Each of a drone's six arms plugs into the body. This part ends the arm. Datum: the joint face, z outward along the arm.

1. Socket: bore 33 mm, relieved between 15 and 24.5 mm depth; a connector faces out at 45.5 mm depth.
2. Arm connector: body 23.9 mm across, from z = -44 to -36, with a 28 mm flange 1.2 thick ahead of it and a rib at the top, 2.95 wide, reaching 13.45 mm from the axis. Its leads run into the arm.
3. Arm: carbon tube 38 x 36 mm, starting at z = 6, with a 3.3 mm rivet hole underneath at z = 34.
4. A threaded collar, 43.3 mm clear inside, pulls the joint shut by pressing at z = 6.
5. Socket face: holes for 2.5 mm coding pins at radius 19, at 0, 50, 130 and 240°, counted anticlockwise from the top, seen from outside. Each arm carries two pins.
6. Load: 69 N upward, 571 mm out.
7. Watertight joint; plugged in daily.
8. 600 a year.

The rotor puts 39 N m on the joint, and customers make and break it daily. A long round nose in a close bore takes that with only 0.06 mm of play, and turning gives nose, shoulder and shank on one axis. 6061-T6 is ample: the shank, 35.8 mm outside with a 1.1 mm wall, sees 39 MPa even without the tube's help.

The nose is 44 mm long and 32.94 across. Its O-ring groove lies at 39.5 mm depth, past the socket's relief, and squeezes a 1.5 mm cord by 20%.

The shoulder is 6 mm thick and 42.5 across, so it passes the collar's thread and still gives the collar a ledge. All four pin holes are drilled in every spigot, 4.5 mm deep; which two are filled makes it one station's arm.

The shank enters the tube for 40 mm with a 0.1 mm glue line, backed by the rivet. The bore opens behind the connector to leave room for the leads. A broached keyway sets the connector's angle.

The part in CadQuery (millimetres):

```python
"""Arm spigot: z outward along the arm, 0 at the joint face; x up, so that LEFT is underneath and DOWN is toward the body."""

import math
import cadquery as cq

DOWN = (0, 0, -1)
LEFT = (-1, 0, 0)
LEAD = 0.5  # lead-in chamfer
GLUE = 0.1
TIGHT = 0.02
RIVET_HOLE = 3.3
TUBE_D, TUBE_BORE = 38, 36
NOSE_D = 33
NOSE_L = 44
CONTACT_D = 24
PLUG_BACK_Z = -36
PLUG_SEAT_Z = -37.5
SHANK_R = TUBE_BORE / 2 - GLUE
SHOULDER_T = 6
SHOULDER_D = 42.5
SHANK_L = 40
SHANK_BORE_R = 16.8
KEY_R = 19
KEY_D = 2.5
KEY_SEAT = 4.5
KEY_ANGLES = (0, 50, 130, 240)  # no two pairs span the same angle
KEYWAY_W = 3
KEYWAY_R = 13.5
SPIGOT_RIVET_Z = 34
RING_Z = -39.5
RING_GROOVE = (15.3, 2)
NOSE_R = NOSE_D / 2 - 0.03
SPIGOT = [(CONTACT_D / 2, -NOSE_L), (NOSE_R - 0.6, -NOSE_L), (NOSE_R, 1.5 - NOSE_L), *[(r, RING_Z + s * RING_GROOVE[1] / 2) for r, s in ((NOSE_R, -1), (RING_GROOVE[0], -1), (RING_GROOVE[0], 1), (NOSE_R, 1))],
          (NOSE_R, 0), (SHOULDER_D / 2, 0), (SHOULDER_D / 2, SHOULDER_T), (SHANK_R, SHOULDER_T), (SHANK_R, SHOULDER_T + SHANK_L - 1), (SHANK_R - LEAD, SHOULDER_T + SHANK_L),
          (SHANK_BORE_R, SHOULDER_T + SHANK_L), (SHANK_BORE_R, SHOULDER_T - 1), (15, SHOULDER_T - 4), (15, PLUG_SEAT_Z), (CONTACT_D / 2, PLUG_SEAT_Z - 3)]


def on_circle(radius, angles):
    return [(radius * math.cos(math.radians(a)), radius * math.sin(math.radians(a))) for a in angles]


def drilled(place, diameter, depth):
    """A plain hole of a given depth, as a tool to cut with."""
    return cq.Workplane(place).circle(diameter / 2).extrude(-depth)


def pointed(place, diameter, depth):
    """A blind hole that ends in the drill's point, as a tool to cut with."""
    point = cq.Solid.makeCone(diameter / 2, 0, 0.3 * diameter, place.toWorldCoords((0, 0, -depth)), -place.zDir)
    return drilled(place, diameter, depth).union(cq.Workplane(obj=point))


def facing(point, way):
    """The place at a point whose z looks along way."""
    return cq.Plane(origin=point, normal=way)


def keyway(low, high):
    """The slot in a connector's seat."""
    return cq.Workplane("XY", origin=(0, 0, low)).box(KEYWAY_R, KEYWAY_W, high - low, centered=(False, True, False))


spigot = cq.Workplane("XZ").polyline(SPIGOT).close().revolve(360, (0, 0, 0), (0, 1, 0))
for x, y in on_circle(KEY_R, KEY_ANGLES):
    spigot = spigot.cut(pointed(facing((x, y, 0), DOWN), KEY_D - TIGHT, KEY_SEAT))
spigot = spigot.cut(drilled(facing((-TUBE_D / 2, 0, SPIGOT_RIVET_Z), LEFT), RIVET_HOLE, 5))
spigot = spigot.cut(keyway(-NOSE_L, PLUG_BACK_Z))

result = spigot
```
